An upright servo motor at the back of a robot's turret needs a cover against grinding dust and knocks. Datum: the motor's axis; x points away from the turret, and z = 0 lies 50 mm above the motor's mounting face.
- The motor is 174 mm square and ends at z = 238.
- A steel stand carries the cover. Its flat face is at x = 100, with M6 threads at y = ±75, z = 65 and 159.
- Two elbow plugs stand out on the +y side at x = 0: one 46 mm across at z = 12, reaching y = 151, and one 20 mm across at z = 219, reaching y = 137.
- Behind x = 40, the turret's wall takes the room beyond y = 88 below z = 110.
- The motor must shed heat, and the cover must come off without unplugging it.
- 600 a year.

Nothing loads this cover but knocks, so 2 mm DC01 sheet will do, laser-cut and powder-coated. One blank makes it: a back wall with a roof and two sides folded from it, three bends in all. The corner seams stay open, which saves welding.

The sides stand 92 mm from the axis inside, 5 mm clear of the motor. The cover is open below and toward the turret, so air can pass and it draws straight off backward.

On the +y side the sheet is cut away ahead of x = 40 up to z = 285, which lets both plugs through. Below z = 110 that whole side is gone, to clear the turret's wall. The other side has an opening from z = 70 to 240, and the back has a notch at its lower edge. Four 6.6 mm holes match the stand.

The model, in FreeCAD:

```python
"""Swing motor cover."""

import math
import FreeCAD as App
import Part
from FreeCAD import Vector

X, Y, Z = Vector(1, 0, 0), Vector(0, 1, 0), Vector(0, 0, 1)
SHEET = 2
CLEAR = {3: 3.4, 4: 4.5, 5: 5.5, 6: 6.6, 8: 9, 10: 11, 12: 13.5, 16: 17.5, 20: 22}


def level(axis, s, u, v):
    """The point (u, v) on the plane square to X, Y or Z at s; its coordinates are (y, z), (x, z) or (x, y)."""
    return Vector(s, u, v) if axis.x else Vector(u, s, v) if axis.y else Vector(u, v, s)


def four(u, v, centre=(0, 0)):
    return [(centre[0] + a * u, centre[1] + b * v) for a, b in ((1, 1), (-1, 1), (-1, -1), (1, -1))]


def oblong(u0, u1, v0, v1, r=0):
    return [(u0, v0, r), (u1, v0, r), (u1, v1, r), (u0, v1, r)]


SWING_COVER, SWING_COVER_WINDOW = (101, 325, 93), (50, 70, 240)  # back, top, half width; back, bottom, top
STAND_BOLTS = four(75, 47, (0, 112))


def outline(corners, axis, s):
    """A face through square corners (u, v, radius)."""
    points = [level(axis, s, u, v) for u, v, r in corners]
    arcs, ends = [], []
    for i, p in enumerate(points):
        r = corners[i][2]
        a = (points[i - 1] - p).normalize()
        b = (points[(i + 1) % len(points)] - p).normalize()
        start, end = p + a * r, p + b * r
        ends.append((start, end))
        if r:
            middle = p + (a + b) * (r * (1 - math.sqrt(0.5)))
            arcs.append(Part.Arc(start, middle, end).toShape())
        else:
            arcs.append(None)
    edges = []
    for i, arc in enumerate(arcs):
        if arc:
            edges.append(arc)
        edges.append(Part.LineSegment(ends[i][1], ends[(i + 1) % len(ends)][0]).toShape())
    return Part.Face(Part.Wire(edges))


def prism(corners, axis, s0, s1):
    return outline(corners, axis, s0).extrude(axis * (s1 - s0))


def rods(centres, d, axis, s0, s1):
    return [Part.makeCylinder(d / 2, s1 - s0, level(axis, s0, u, v), axis) for u, v in centres]


def bend_radius(t):
    return t if t < 6 else 1.25 * t


def folded(line, t):
    """The corners of a strip of thickness t that is bent along a centre line."""
    line = [Vector(u, v, 0) for u, v in line]
    ways = [(b - a).normalize() for a, b in zip(line, line[1:])]
    sides = {1: [], -1: []}
    for p, a, b in zip(line, ways[:1] + ways, ways + ways[-1:]):
        across, turn = Z.cross(a + b) * (1 / (1 + a.dot(b))), a.cross(b).z
        for side, corners in sides.items():
            q = p + across * (side * t / 2)
            corners.append((q.x, q.y, 0 if abs(turn) < 1e-6 else bend_radius(t) + t * (turn * side < 0)))
    return sides[1] + sides[-1][::-1]


def make_swing_cover():
    back, top, half = SWING_COVER
    hood = prism(folded([(back, 22), (back, top), (-25, top)], SHEET), Y, 5 - half, half - 5)
    sides = prism(folded([(-8, half), (back, half), (back, -half), (-8, -half)], SHEET), Z, 22, top - 3)
    cover = hood.fuse(sides).removeSplitter()
    cuts = [
        prism([(-60, 0, 0), (-60, 285, 0), (40, 285, 6), (40, 0, 0)], Y, 80, 100),  # way for the plugs
        prism(oblong(half - 5, 100, 0, 110), X, 0, 110),  # clears the turret's wall
        prism(oblong(-60, *SWING_COVER_WINDOW, 8), Y, -100, -80),
        prism(oblong(4, 60, 0, 95, 6), X, back - 2, back + 2),
    ]
    cuts += rods(STAND_BOLTS, CLEAR[6], X, back - 2, back + 2)
    for cut in cuts:
        cover = cover.cut(cut)
    return cover.removeSplitter()


result = make_swing_cover()
Part.show(result)
```
